For the rear of a hollow servo motor in a robot joint. The part closes the motor, holds its rear bearing and carries the brake.

- Datum: the motor housing's rear face, 88 mm outside and 76 mm inside, with four M3 threads on an 81.5 mm circle.
- Bearing 25 x 37 x 7 mm, from 2 mm inside the housing to 5 mm behind the datum. Its outer ring must slide. A wave washer, 30 x 36.5 mm and 1 mm high when fitted, pushes it forward with 60 N.
- Brake: 72 mm in diameter, its face 7 mm behind the datum, with a centring recess 36 mm wide and 1.7 mm deep and three M3 screws on a 64 mm circle. Braking torque is 2 N m.
- A 4 mm motor lead must leave backward beside the brake, through a pressed-in insulating bush 9 mm outside, 8.2 mm inside and 6.5 mm long, and the whole drive must pass a 90 mm bore.
- 600 a year.

The shield sets the bearing and the brake on the motor's axis, so it is turned from 6061 with a centring step on each side. A 75.98 mm spigot, 2 mm long, enters the housing. A ring of 35.96 mm, 1.5 mm high, enters the brake.

The bearing's seat is 8 mm deep: 7 for the bearing and 1 for the washer. At 37.02 mm it lets the outer ring slide under the spring. The floor is open to 32 mm, which clears the shaft and leaves a ledge for the washer.

The housing screws lie on the 81.5 mm circle. Their 5.5 mm heads stay 2 mm outside the brake, so they need no counterbores.

Three M3 threads go right through for the brake. Its 2 N m loads each by only 2 / (0.032 x 3) = 21 N.

A 9 mm hole at 37 mm radius takes the bush and lets the lead out past the brake's edge, within the 88 mm outside diameter.

CAD program (CadQuery, mm):

```python
"""End shield 25. The motor housing's rear face lies at z = -61, and +Z points forward into the motor."""

import cadquery as cq

EDGE_BREAK = 0.4
CLOSE_PLAY = 0.02
PILOT_PLAY = 0.04

can_d = 88
stator_d = 76
stator_len = 42
brake_d = 72

BEARING_D = 37
BEARING_W = 7
PRELOAD_ROOM = 1
STATOR_Z = -16
SHIELD_T = 7
SHIELD_SPIGOT = 2
PILOT_LEN = 1.5
BRAKE_PILOT_D = 36
LEAD_HOLE_D = 9
LEAD_ANGLE = 160
SCREW_CLEARANCE = 3.4
BRAKE_SCREW_M = 3

can_end = STATOR_Z - (stator_len + 3)
back = can_end - SHIELD_T
top = can_end + SHIELD_SPIGOT
# The floor of the rear bearing's seat. A wave washer preloads a motor's bearings.
rear_seat_z = top - BEARING_W - PRELOAD_ROOM

# Behind a motor it has a spigot for the brake.
start = back - PILOT_LEN
pilot_r = (BRAKE_PILOT_D - PILOT_PLAY) / 2
can_r = can_d / 2
spigot_r = (stator_d - CLOSE_PLAY) / 2
bore_r = (BEARING_D - 5) / 2
seat_r = (BEARING_D + CLOSE_PLAY) / 2
e = EDGE_BREAK

# The half section (r, z), with its outer corners chamfered.
section = [
    (bore_r + e, start), (pilot_r - e, start), (pilot_r, start + e),
    (pilot_r, back),
    (can_r - e, back), (can_r, back + e),
    (can_r, can_end - e), (can_r - e, can_end),
    (spigot_r, can_end),
    (spigot_r, top - e), (spigot_r - e, top),
    (seat_r + e, top), (seat_r, top - e),
    (seat_r, rear_seat_z),
    (bore_r + e, rear_seat_z), (bore_r, rear_seat_z - e),
    (bore_r, start + e),
]
shield = cq.Workplane("XZ").polyline(section).close().revolve(360, (0, 0, 0), (0, 1, 0))

# housing screws
shield = (
    shield.faces(">Z").workplane(origin=(0, 0, 0))
    .polarArray((can_d + stator_d) / 4 - 0.25, 45, 360, 4)
    .hole(SCREW_CLEARANCE)
)

# brake screws
shield = (
    shield.faces(">Z").workplane(origin=(0, 0, 0))
    .polarArray((brake_d - 8) / 2, 60, 360, 3)
    .hole(BRAKE_SCREW_M)
)

# A stator's lead leaves backward, within the can's diameter, so that it follows the motor through its seat.
shield = (
    shield.faces(">Z").workplane(origin=(0, 0, 0))
    .transformed(rotate=(0, 0, LEAD_ANGLE))
    .pushPoints([((stator_d + brake_d) / 4, 0)])
    .hole(LEAD_HOLE_D)
)

result = shield
```
